A round tabletop has a raw core edge that must be hidden and sealed, and must look like the dark-stained oak veneer, 0.6 mm thick, on both its faces. The panel is 1,196 mm in diameter and 29 mm thick, its rim is square, and the finished top may be up to 1,210 mm across. Forearms rest on this edge and chairs knock it, in heated rooms; 150 tops a year are made, without moulds or special tooling.

Oak takes the same stain as the faces, so the band is a strip of solid oak with its grain along the rim. Thickness is a balance: thin enough to bend cold, thick enough to round over.

At 2 mm, bending to this radius stretches the outside by only 2 / (2 × 599), or 0.17%, so the strip needs no steaming or former. It brings the top to 1,200 mm.

One length of about 3.76 m goes round and closes in a single butt seam. It is glued on 33 mm wide, 2 mm over each face, to allow for board tolerance and wander, and is then trimmed flush to 29 mm.

The outer edges are routed to a 1 mm radius for forearms. That uses half the thickness and leaves 1 mm of flat oak before the veneer, so the cutter never touches the face. The inner edges stay square and close tight against the panel.

The part in OpenSCAD (millimetres):

```openscad
// Edge band.

$fn = 96;
RIM_FN = 720;  // facets around the large diameter

TOP_D = 1200;
TOP_T = 29;  // stock board: MDF with 0.6 oak veneer on both faces
BAND_T = 2;
BAND_EASE = 1;
PANEL_D = TOP_D - 2 * BAND_T;

// Section of the band, with both outer corners eased
module band_profile() {
    hull() {
        translate([PANEL_D / 2, 0])
            square([BAND_T - BAND_EASE, TOP_T]);
        for (y = [BAND_EASE, TOP_T - BAND_EASE])
            translate([TOP_D / 2 - BAND_EASE, y])
                circle(r = BAND_EASE);
    }
}

module band() {
    rotate_extrude($fn = RIM_FN)
        band_profile();
}

band();
```
